A fabric sleeve with cables and an air hose runs along the outside of a robot's forearm, and has to be held near the wrist. The forearm offers a flat pad with two M5 threads, one 30 mm above the other. Take the lower one as datum.

The sleeve is 38 mm thick and runs level, with its middle 58 mm below the datum and 35 mm out from the pad's face. It is tied on with an ordinary 8 mm cable tie, which must be replaceable without taking anything off. The forearm's side ends about 41 mm below the datum. The sleeve tugs at every move, and someone may lean on the holder with 100 N. We need 200 a year.

The holder reaches down from the pad and needs a seat for the sleeve with space behind it for the tie. A strip of S235, 26 mm wide, gives both with two bends.

The seat is stepped out by 12 mm, so a tie can be threaded behind it at any time. With 4 mm of sheet the seat's face is 16 mm from the pad, and half the sleeve adds 19, which gives the 35 mm asked for. Two slots, 5 × 10 mm, leave a bridge of 16 mm between them, centred 58 mm below the lower screw.

The thickness comes from the person leaning on it. At the lower screw hole 20.5 mm of width is left: 100 × 80 / (20.5 × 4² / 6) = 146 MPa with the push at the very end, against a yield of 235. The strip is laser-cut, folded with a 4 mm inside radius, tumbled and painted.

CAD program (CadQuery, mm):

```python
"""Sleeve strap. Origin at the lower screw, on the pad's face; X points up, Y out from the pad, and Z along the sleeve."""

import math
import cadquery as cq

CLEAR = {3: 3.4, 4: 4.5, 5: 5.5, 6: 6.6, 8: 9, 10: 11, 12: 13.5, 16: 17.5}

STRAP_SCREWS = [(-835, 38), (-835, 68)]
STOUT = 4  # the sheet of guards and brackets that may be leant on
STRAP_FOLD = [(42, 2), (-18, 2), (-38, 14), (-80, 14)]
STRAP_W = 26

STRAP_HOLES = [(y - STRAP_SCREWS[0][1], 0) for x, y in STRAP_SCREWS]
TIE_AT = -58
TIE_BRIDGE = 16
TIE_W = 8

# Both faces of the sheet, with sharp corners where it folds
(top, _), (x1, y1), (x2, y2), (bottom, _) = STRAP_FOLD
half = STOUT / 2
mitre = half * math.tan(math.atan2(y2 - y1, x1 - x2) / 2)
outer = [(top, y1 + half), (x1 + mitre, y1 + half), (x2 + mitre, y2 + half), (bottom, y2 + half)]
inner = [(top, y1 - half), (x1 - mitre, y1 - half), (x2 - mitre, y2 - half), (bottom, y2 - half)]


def corners(*points):
    """Selects the two fold edges through the given points of the profile."""
    first, second = (cq.selectors.NearestToPointSelector((x, y, 0)) for x, y in points)
    return first + second


# Sheet folded along a path, with an inside radius of one thickness
strap = (
    cq.Workplane("XY")
    .polyline(outer + inner[::-1])
    .close()
    .extrude(STRAP_W / 2, both=True)
    .edges(corners(outer[1], inner[2]))
    .fillet(STOUT)
    .edges(corners(inner[1], outer[2]))
    .fillet(2 * STOUT)
)

screw_holes = (
    cq.Workplane("XZ")
    .pushPoints(STRAP_HOLES)
    .circle(CLEAR[5] / 2)
    .extrude(-STOUT)
)

tie_windows = (
    cq.Workplane("XZ", origin=(0, y2 - half, 0))
    .pushPoints([(TIE_AT + way * (TIE_BRIDGE + 5) / 2, 0) for way in (1, -1)])
    .rect(5, TIE_W + 2)
    .extrude(-STOUT)
    .edges("|Y")
    .fillet(1)
)

result = strap.cut(screw_holes).cut(tie_windows)
```
